We need the bush that leads a 2 mm surgical pin at each end of a guide tube. The pin is driven by hand and turns as it slides through, and its point has to find the hole without being seen.

The tube is Ø8 outside, bore Ø5, with a square-faced end. From that face there's a 6.2 H7 seat 5 mm deep, then an M6 × 0.75 thread down to 13 mm. The bush comes out for cleaning after each case, goes through steam at 134 °C, and must return to the same line every time. The lower one points at the bone, so it shouldn't hide the entry point or catch tissue.

80 a year, both ends alike.

A turning pin wears a soft hole, and steam rusts plain tool steel. Stainless 420 can be hardened, here to 50 HRC, so the bush is turned from that, hardened and then passivated.

Threads don't centre well enough. A ground pilot, 6.18 mm by 4 mm, sits in the reamed seat, and a ground shoulder meets the tube's face; the M6 × 0.75 thread only pulls the two together. A relief groove, Ø4.8, separates thread from pilot so the wheel can run out. At the shoulder, the wheel would leave a radius in a plain corner. That would ride on the edge of the seat, which has no chamfer and only about 0.01 mm of room around the pilot, and would hold the shoulder off the tube. So that corner has a second groove: Ø5.7 and 0.6 mm wide in the pilot, right against the shoulder, and 0.2 mm deep into the shoulder's face out to Ø6.8. Both are ground, and a groove in the pilot alone would leave the wheel's radius standing on the shoulder. A ring 0.6 mm wide is left to meet the tube, and 2.9 mm of the pilot's length at full diameter to centre the bush.

The hole is 2.05 mm, 0.05 mm over the pin, and about 16 mm long between its funnels. Each end opens in a 60° cone, 3.8 mm wide inside the tube and 3.4 mm outside, to catch the point from either direction.

The head stands out 8 mm and tapers from Ø8 to Ø4.4, so the entry point stays in view. Two flats, 7 mm across, take a spanner and don't stand proud of the tube. If they ran right down to it, the tube's rim would stand out 0.5 mm past each flat as a ledge, and that can catch tissue. So the flats stop 1 mm short of the tube and run out in a 45° slope, which leaves the spanner 2.9 mm of flat, measured up the middle. Sharp edges can catch tissue too, so the head's edges are rounded to 0.2 mm, all but the one that meets the tube: rounding that would bare the tube's rim again. The flats' own edges are blunt, and are polished to that radius before hardening. It takes only about 0.02 mm off them, so the program leaves it out.

CAD program (build123d, mm):

```python
"""Guide bush. Is hardened, and screws out so that the sleeve can be brushed through; its pilot and shoulder put it back on the same line."""

from math import radians, tan
from build123d import *

def slope(angle):
    return tan(radians(angle))


LEAD = 0.5  # lead-in chamfer of seats and spigots
SLIP = 0.02
SLEEVE_D = 8
BUSH_H = 8
BUSH_SHANK = 11
PIN_BORE = 2.05
FUNNELS = (3.8, 3.4)  # 60 degree cones that catch the pin's point at a bush's inner and outer end
BUSH_THREAD = 6
BUSH_RELIEF = (4.8, 1.5)
BUSH_CORNER = (5.7, 0.6, 6.8, 0.2)  # groove between pilot and shoulder: diameter and width in the pilot, diameter and depth in the shoulder
BUSH_FLATS, BUSH_FLAT_FOOT = 7, 1  # across the flats, and how far short of the sleeve they stop
BUSH_EDGE = 0.2  # radius of the head's edges, so that they don't catch tissue
BUSH_PILOT, BUSH_PILOT_L = 6.2, 4  # ground; centres the bush in the sleeve's H7 seat, so that its thread only draws it home
ADD = Mode.ADD
CUT = Mode.SUBTRACT


def outline(points, corner=0):
    """A face through (x, y) points; (x, y, r) is reached by an arc, clockwise if r is positive."""
    with BuildSketch() as sketch:
        with BuildLine():
            for a, b in zip(points, [*points[1:], points[0]]):
                RadiusArc(a[:2], b[:2], b[2]) if len(b) > 2 else Line(a[:2], b[:2])
        make_face()
        for point, radius in zip(points, corner if isinstance(corner, (list, tuple)) else [corner] * len(points)):
            if radius:
                fillet(sketch.vertices().sort_by_distance((*point[:2], 0))[0], radius)
    return sketch.sketch


def prism(sketch, z0, z1, on=Plane.XY, mode=ADD):
    extrude(on.offset(z0) * sketch, z1 - z0, on.z_dir, mode=mode)


def turned(profile, spots=((0, 0),), on=Plane.XY, mode=ADD):
    """Revolves (radius, z) points about the plane's normal."""
    body = Solid.revolve((Plane.XZ * outline(profile)).face(), 360, Axis.Z)
    add([on * Pos(x, y) * body for x, y in spots], mode=mode)


def necked(d, z0, z1):
    """Turns a groove down to the diameter d."""
    turned([(d / 2, z0), (2 * d, z0), (2 * d, z1), (d / 2, z1)], mode=CUT)


BUSH_R, BUSH_PILOT_R, BUSH_THREAD_Z = BUSH_THREAD / 2, (BUSH_PILOT - SLIP) / 2, -BUSH_PILOT_L - BUSH_RELIEF[1]
FUNNEL_DEPTHS = [(d - PIN_BORE) / 2 / slope(30) for d in FUNNELS]
BUSH = [(FUNNELS[0] / 2, -BUSH_SHANK), (BUSH_R - LEAD, -BUSH_SHANK), (BUSH_R, LEAD - BUSH_SHANK), (BUSH_R, -BUSH_PILOT_L), (BUSH_PILOT_R, LEAD - BUSH_PILOT_L), (BUSH_PILOT_R, 0),
        (SLEEVE_D / 2, 0), (SLEEVE_D / 2, 3), (2.2, BUSH_H), (FUNNELS[1] / 2, BUSH_H), (PIN_BORE / 2, BUSH_H - FUNNEL_DEPTHS[1]), (PIN_BORE / 2, FUNNEL_DEPTHS[0] - BUSH_SHANK)]

with BuildPart() as part:
    turned(BUSH)
    rims = part.edges().filter_by(GeomType.CIRCLE).group_by(Axis.Z)
    fillet(rims[-1] + rims[-3], BUSH_EDGE)  # the tip's two edges, and the one where the taper starts
    necked(BUSH_RELIEF[0], BUSH_THREAD_Z, -BUSH_PILOT_L)
    root, width, reach, depth = BUSH_CORNER
    turned([(root / 2, -width), (reach / 2, -width), (reach / 2, depth), (root / 2, depth)], mode=CUT)  # lets the wheel run out at the shoulder
    flat, outside = BUSH_FLATS / 2, SLEEVE_D / 2 + BUSH_FLAT_FOOT
    for side in (-1, 1):  # spanner flats, which run out in a 45 degree slope; their edges are polished to BUSH_EDGE
        prism(outline([(side * flat, BUSH_H), (side * flat, outside - flat), (side * outside, 0), (side * outside, BUSH_H)]), -SLEEVE_D, SLEEVE_D, Plane.XZ, CUT)

result = part.part
```
